A 40 x 14 mm port in the floor of a vacuum cleaner's bin has to stay shut against 30 kPa of suction inside the bin, and open downward when a docking station draws with about 7 kPa from below. The seat round the port is 5.3 mm wide along one long side and about 1.5 mm on the other three, and a fixed deck with a clear opening lies 2.4 mm below it. Dust and hair pass at every emptying; 200,000 flaps are needed a year.

The seat has one wide side, so I glue the flap there and let the rubber be its own hinge; a pin would catch hair. It is a plain EPDM rectangle of 42.6 x 20.2 mm, die cut from sheet, with 2 mm corners.

Thickness decides whether it works. At 2 mm and a modulus of about 5 MPa, 30 kPa bows it by about 2 mm over the 14 mm span. That draws its free edge in by about 0.7 mm, and it overlaps the port by 1.2 mm. At 1 mm it would bow eight times as far and be sucked through.

From below, simple beam theory gives a bend of 14 mm at 7 kPa for the 15 mm free length, so the flap hangs wide open. At 3 mm it would move by only about 4 mm. The 2 mm sheet also leaves 0.4 mm to the deck.

The part in CadQuery (millimetres):

```python
"""Emptying flap. The dock's suction pulls it open; it is stiff enough to span the port against the blower's."""

import cadquery as cq

PORT = (-88, -48, 10.5, 24.5)

FLAP = (PORT[0] - 1.3, PORT[1] + 1.3, PORT[2] - 5, PORT[3] + 1.2, 2)
FLAP_T = 2

x0, x1, y0, y1, r = FLAP

result = (
    cq.Workplane("XY", origin=(x0, y0, 0))
    .box(x1 - x0, y1 - y0, FLAP_T, centered=False)
    .edges("|Z")
    .fillet(r)
)
```
